Closing the bottom of a freezer door, this part also houses the door's self-closing mechanism. Positions are from the hinge axis at the door's underside; "front" is toward the user.

- Inner faces of the door shell: 730.9 mm left, 14.9 mm right, 23.4 mm front. Beside the tray, a gasket retainer lies 19.2 mm behind. From 12.4 mm up, its channel comes forward to 14.4 mm behind and ends 2.4 mm left.
- Foam poured above must reach neither the outside nor the closer.
- The closer enters from below. It is 22.6 mm round and 102 mm high. Two keys, 4.8 mm wide and 29 mm across, slide between 52 and 74 mm up and pass on 1.8 N m. Their line is 55° from the door's width, its right end toward the cabinet.
- The closer's spring pushes down with up to 283 N. A steel shoe lies under the door there.
- Four M5 screws join the shoe to a 250 x 36 mm plate inside the door: 47 left/15 front, 34 left/15 front, 47 left/2 front, 25 left/8 behind.
- 3,000 a year.

A shallow tray and a deep keyed sleeve in one piece call for injection moulding, here in ABS. With no joint between them, foam has no seam to leak through there. The gasket retainer, though, ends 5.2 mm short of the shell's side, and a plain rectangular tray would leave a gap of 5.2 x 1.2 mm at each rear corner. A lug there, 5 x 1.2 mm and as high as the tray, fills it but for a slit of 0.2 to 0.3 mm beside the retainer, which foam clogs as it sets. The tray's outer corners follow the shell's bends, of 1.5 mm radius. Caps are taped over the inner plate's four screw holes before the door is foamed.

The tray is 7 mm high and fills the rest of the shell's opening. Its 2 mm floor lies flat between the shoe and the inner plate, with four 5.5 mm holes for the screws.

The sleeve rises 109 mm, has 2 mm walls and is closed at the top, so foam cannot reach the closer. It passes the retainer's channel with 0.2 mm to spare. It is open right through the floor. The closer can therefore enter from below, and its spring stands on the steel shoe instead of loading the plastic.

The bore narrows from 25 mm to 23.1 mm, a draft of half a degree that lets the long core out. It still clears the 22.6 mm closer. Both keyways run the full length and leave about 0.3 mm beside each key. At 1.8 N m each key presses with 1.8 / (2 x 0.0132) = 68 N. A low round boss stands under the middle of the tray.

The part in FreeCAD (millimetres):

```python
"""Door cap. The hinge axis meets the door's underside at (358, -33, 173); x runs right, y toward the cabinet, z up."""

from math import radians, tan
import FreeCAD as App
import Part
from FreeCAD import Vector

X, Z = Vector(1, 0, 0), Vector(0, 0, 1)
DRAFT = 1
HALF = 373.5
SKIN = 0.6
SKIN_R = 1.5  # inside the shell's bends
FRONT = -57
REAR = -12
DOOR_LOW = 173
CAP_H = 7
RETAINER_T = 1.2
RETAINER_END = 367.7  # from the door's middle, on either side
PIVOT = Vector(358, -33, 0)
SHOE_SCREWS = [Vector(x, y, DOOR_LOW) for x, y in ((311, -48), (324, -48), (311, -35), (333, -25))]
PIN_H = 109
SLEEVE_D = 25
KEY_L, KEY_W, KEY_ANGLE = 29, 4.8, 55


def holes(places, axis, d, reach=8):
    return [Part.makeCylinder(d / 2, 2 * reach, at - axis * reach, axis) for at in places]


def pad(w, h, depth, r=0, taper=DRAFT, crown=0):
    """A drafted block on a rectangle about the origin, with corner radius r and its far edges rounded by crown."""
    inset = depth * tan(radians(taper))
    x, y = w / 2, h / 2
    # a wedge narrows along its y axis, which is then turned up to z
    part = Part.makeWedge(-x, 0, -y, -y + inset, -x + inset, x, depth, y, y - inset, x - inset)
    part.rotate(Vector(0, 0, 0), X, 90)
    if r:
        part = part.makeFillet(r, [e for e in part.Edges if e.BoundBox.ZLength > depth / 2])
    if crown:
        far = max(part.Faces, key=lambda f: f.CenterOfMass.z)
        part = part.makeFillet(crown, far.Edges)
    return part


def boss(at, way, d, length, taper=DRAFT):
    return Part.makeCone(d / 2, d / 2 - length * tan(radians(taper)), length, at, way)


def cap_room(grow, rear=REAR - SKIN - RETAINER_T):
    """The hollow of the door's bottom cap, grown by a wall's thickness."""
    front = FRONT + SKIN
    room = pad(2 * (HALF - SKIN - 2 + grow), rear - front - 2 * (2 - grow), CAP_H - 2 + grow,
               SKIN_R, crown=1 - grow / 2)
    room.rotate(Vector(0, 0, 0), X, 180)
    return room.translated(Vector(0, (front + rear) / 2, DOOR_LOW + CAP_H))


def retainer_room():
    """The notch for the gasket retainer, with 0.2 to spare at each end; it widens downward, so that the lugs beside it keep their draft."""
    inset = (CAP_H + 1) * tan(radians(DRAFT))
    room = pad(2 * (RETAINER_END + 0.2 + inset), 2 * (RETAINER_T + inset), CAP_H + 2)
    return room.translated(Vector(0, REAR - SKIN, DOOR_LOW - 1))


def closer_room(grow):
    """The bore for the closer, with two keyways, grown by a wall's thickness."""
    high = PIN_H - 2 + grow
    bore = boss(Vector(0, 0, 0), Z, SLEEVE_D + 2 * grow, high, 0.5)
    keys = pad(KEY_L + 2 + 2 * grow, KEY_W + 1.6 + 2 * grow, high, 0.3 + grow, 0.5)
    room = bore.fuse(keys).removeSplitter()
    if grow:
        # the upright edges where the keys meet the bore
        inner = [e for e in room.Edges if e.BoundBox.ZLength > high / 2
                 and Vector(e.CenterOfMass.x, e.CenterOfMass.y, 0).Length < SLEEVE_D / 2 + grow]
        room = room.makeFillet(grow / 2, inner)
    room.rotate(Vector(0, 0, 0), Z, KEY_ANGLE)
    return room.translated(PIVOT + Z * DOOR_LOW)


# its sleeve keeps the foam from the closer
cap = cap_room(2, REAR - SKIN).cut([retainer_room(), cap_room(0)])
cap = cap.fuse([closer_room(2), boss(Vector(0, PIVOT.y, DOOR_LOW), -Z, 28, 1.5, 30)]).removeSplitter()
cap = cap.cut(closer_room(0))
cap = cap.cut(holes(SHOE_SCREWS, Z, 5.5))  # caps on the inner plate keep the foam out of these

result = cap.removeSplitter()
Part.show(result)
```
